Inside a cable gland, this piece carries a rubber sleeve and squeezes it onto cables of 9 to 17 mm when the cap is tightened. It must seal against the body at 5 bar and not turn.

Zero is where the body's seat begins, positive towards the cap. Below it the bore is 21.6 mm; a spring lies under -4.5 mm and should have up to 0.3 mm of play. The seat opens at 40° from the axis to 24 mm, and that bore runs to +4.7 mm. Three notches, 2.2 mm wide at 120°, reach radius 11.2 mm.

The cap's thread clears 25.4 mm. Its 45° cone narrows from 27.2 mm, at +12.1 mm, to 17.6 mm, then advances 6 mm with 1.5 kN.

The silicone sleeve is 21.3 mm outside, 17.2 mm inside and 10 mm long, plus a foot at its outer edge, 1.2 mm wide and 1.5 mm long. Range: -30 to +80 °C. Make 30,000 a year.

The cap's cone must bend this piece inward all round while its lower end stays a rigid, sealed ring. PA6 is tough enough once conditioned, and moulding forms the slots for nothing extra.

Eighteen fingers, 8.5 mm long, thin to 1.4 mm at their roots so that they fold there. To touch a 9 mm cable the sleeve's outside must come in 2.9 mm a side. Radial slots of 0.9 mm would shut before that, at 2.6 mm (18 × 0.92 / 2π), so I slant them 58°, which allows about 5 mm. They open along the mould's draw.

A bead 0.1 mm high on the cone lands at 23.3 mm diameter, outside the notches, and the thrust flattens it. Three 2 mm keys lie in the notches.

The ledge has a groove 0.98 mm wide, which squeezes the sleeve's 1.2 mm foot by a fifth and shuts the path behind it. The fingers will keep some set after a thin cable.

The part in CadQuery (millimetres):

```python
"""Finger insert. Zero is its lower end, 4.26 mm below the start of the body's seat; z runs towards the cap.

SEAT_Z, BEAD_Z and INSERT_AT count from the back of the body's flange, 12.8 mm below the start of the seat.
"""

from math import cos, radians, sin, tan
import cadquery as cq

EDGE = 0.2
SEAT_Z, SEAT_ANGLE = 12.8, 40
SLEEVE_BORE = 21.6
KEYS, KEY_START = 3, 90  # keep the insert from turning
DRAFT = 0.75
INSERT_L = 18.7
INSERT_BORE = 17.4
LEDGE_BORE, LEDGE_L = 17.8, 1.5  # the bore steps out under the seal
SLEEVE_D, SLEEVE_L = 21.4, 4.3
COLLAR_D, COLLAR_Z = 23.7, 10.2
BEAD_D, BEAD_H, BEAD_R = 23.3, 0.1, 0.6  # sealing bead: the cap's thrust flattens it on the body's seat, outside the notches
CROWN_D, CROWN_Z = 25.1, 11
BEVEL_D, BEVEL_L = 22.5, 1.4  # of the finger tips
KEY_W, KEY_R = 2, 11.1
FINGERS, FINGER_R = 18, 0.5
SLOT_W, SLOT_L, SLOT_SLANT = 0.7, 0.9, 58  # the slots stay open until the seal grips a 9 mm cable
SEAL_D = 21.3
SEAL_L = 10
SEAL_GRIP = 0.3
GROOVE_W, GROOVE_L, GROOVE_R = 0.98, 2.3, 0.3
LEDGE_Z = INSERT_L - SEAL_L
BEAD_Z = SEAT_Z + (BEAD_D - SLEEVE_BORE) / 2 / tan(radians(SEAT_ANGLE))
INSERT_AT = SEAT_Z - SLEEVE_L - (SLEEVE_BORE - SLEEVE_D) / 2 / tan(radians(SEAT_ANGLE)) + BEAD_H / sin(radians(SEAT_ANGLE))


def drafted(length):
    return length * tan(radians(DRAFT))


def corner(wire, r, z):
    return min(wire.Vertices(), key=lambda v: (v.Center() - cq.Vector(r, z, 0)).Length)


def finger_slots():
    """The slanted slots that let the fingers slide over each other; their flared mouths round the fingers' edges."""
    w, u = SLOT_W / 2, SLOT_L / 2
    edges = [(1.5 * u, w), (-u, -w)]
    length = INSERT_L - COLLAR_Z
    section = cq.Wire.makePolygon(
        [cq.Vector(*p) for p in (
            (2 * u, w + 4 * u), edges[0], (-8 * u, w), (-2 * u, -w - 4 * u), edges[1], (8 * u, -w))],
        close=True)
    section = section.fillet2D(FINGER_R, [corner(section, *p) for p in edges])
    top = section.offset2D(drafted(length), "intersection")[0].moved(cq.Location(cq.Vector(0, 0, length)))
    slot = (
        cq.Workplane(obj=cq.Solid.makeLoft([section, top]))
        .edges("<Z").fillet(EDGE)
        .rotate((0, 0, 0), (0, 0, 1), -SLOT_SLANT)
        .translate((0, 0, COLLAR_Z))
        .val()
    )
    return (
        cq.Workplane("XY")
        .polarArray((CROWN_D + SEAL_D) / 4, 0, 360, FINGERS)
        .eachpoint(lambda loc: slot.moved(loc))
        .combine()
    )


cone_top = SLEEVE_L + (COLLAR_D - SLEEVE_D) / 2 / tan(radians(SEAT_ANGLE))
pocket, step = (SEAL_D - SEAL_GRIP) / 2, LEDGE_Z - LEDGE_L
floor = [(r, LEDGE_Z - GROOVE_L) for r in (pocket - drafted(GROOVE_L), pocket - GROOVE_W + drafted(GROOVE_L))]
crease = (CROWN_D / 2 - drafted(INSERT_L - BEVEL_L - CROWN_Z), INSERT_L - BEVEL_L)
bead = (
    BEAD_D / 2 - BEAD_R * cos(radians(SEAT_ANGLE)),
    BEAD_Z - INSERT_AT + BEAD_R * sin(radians(SEAT_ANGLE)),
)
key = (
    cq.Workplane("XY", origin=(KEY_R - KEY_W / 4, 0, cone_top))
    .rect(KEY_W / 2, KEY_W)
    .extrude(-cone_top, taper=DRAFT)
)

section = cq.Wire.makePolygon(
    [cq.Vector(*p) for p in (
        # sleeve, sealing cone, collar and crown
        (INSERT_BORE / 2, 0), (SLEEVE_D / 2 - drafted(SLEEVE_L), 0), (SLEEVE_D / 2, SLEEVE_L),
        (COLLAR_D / 2, cone_top), (COLLAR_D / 2 + drafted(COLLAR_Z - cone_top), COLLAR_Z),
        (CROWN_D / 2, CROWN_Z), crease, (BEVEL_D / 2, INSERT_L),
        # the seal's pocket, groove and ledge
        (pocket + drafted(SEAL_L), INSERT_L), *floor, (pocket - GROOVE_W, LEDGE_Z), (LEDGE_BORE / 2 + drafted(LEDGE_L), LEDGE_Z),
        (LEDGE_BORE / 2, step), (INSERT_BORE / 2 + drafted(step), step - EDGE))],
    close=True)
section = section.fillet2D(FINGER_R, [corner(section, *crease)])
section = section.fillet2D(
    GROOVE_R, [corner(section, *p) for p in (*floor, (pocket - GROOVE_W, LEDGE_Z), (BEVEL_D / 2, INSERT_L))])

body = (
    cq.Workplane("XZ")
    .placeSketch(cq.Sketch().face(section))
    .revolve(360, (0, 0, 0), (0, 1, 0))
)
body = body.union(
    cq.Workplane("XZ").moveTo(*bead).circle(BEAD_R).revolve(360, (0, 0, 0), (0, 1, 0))
)
for i in range(KEYS):
    body = body.union(key.rotate((0, 0, 0), (0, 0, 1), KEY_START + i * 360 / KEYS))

result = body.cut(finger_slots())
```
